- Joins a small fan's plastic impeller to its motor shaft, at 12,000 rpm.
- Shaft: steel, 2 mm, with a fine knurl that brings its end to 2.02 mm. It is pressed in once and never removed.
- The shaft's end comes 4.2 mm above the impeller's back face, where it stops on the closed top of the hub.
- Impeller: ABS, 60 mm across, moulded round this part. Its hub is 8 mm across and 5.8 mm high.
- Torque: 4.5 mN m in steady running, 12 mN m at start.
- Runout shakes the fan, so bore and outside must be true to each other.
- Filtered air, warm from the motor.
- Yearly need: 50,000.

Pressed straight onto the shaft, a warm ABS hub would creep and slip in time. A metal bush keeps the grip, and brass turns quickly and cleanly at this size.

The bush is 4 mm across, which leaves a 1 mm wall round the shaft and 2 mm of plastic round the bush. It is 4.2 mm long and so uses all the shaft that reaches into the hub.

The 2 mm bore gives 0.02 mm of interference on the shaft's knurl. At start the joint carries 12 N at a 1 mm radius over 26 mm², or less than 0.5 MPa. The outside is knurled, so that the moulded hub can't turn on it. A 0.15 mm lead-in at one end guides the shaft. Bore and outside are cut in one chucking, which keeps them true to each other.

The model, in build123d:

```python
"""Impeller bush. Knurled outside, though drawn plain, and moulded in; the motor's shaft is pressed in until it stops on the hub.
Drawn upside down: z = 0 is the end under the hub's closed top, and the end with the lead-in, z = 4.2, is flush with the impeller's back face."""

import math
from build123d import *

LEAD = 0.3  # usual chamfer at the mouth of a bore; this bush has 0.15
PIN = 2
MOTOR_SHAFT = 8
BUSH_D = 4
SCROLL_Z = 32.5
IMPELLER_Z = 36.3
BUSH_L = SCROLL_Z + MOTOR_SHAFT - IMPELLER_Z
CUT = Mode.SUBTRACT


def tan(angle):
    return math.tan(math.radians(angle))


def post(x, y, d, z0, z1, draft=0):
    """A round post or bore, d across at z0; a negative draft widens it toward z1."""
    plane, high = Plane((x, y, z0), (1, 0, 0), (0, 0, z1 - z0)), abs(z1 - z0)
    return Solid.make_cone(d / 2, d / 2 - high * tan(draft), high, plane) if draft else Solid.make_cylinder(d / 2, high, plane)


def bore(x, y, d, z0, z1, lead=LEAD, draft=0):
    """A hole, d across at z1, with a lead-in at its mouth, z0."""
    mouth = d + 2 * (abs(z1 - z0) * tan(draft) + lead)
    return post(x, y, d, z1, z0, -draft) + post(x, y, mouth, z0, z0 + math.copysign(lead + 0.1, z1 - z0), 45)


with BuildPart() as bush:
    add(post(0, 0, BUSH_D, 0, BUSH_L))
    add(bore(0, 0, PIN, BUSH_L, 0, 0.15), mode=CUT)

result = bush.part
```
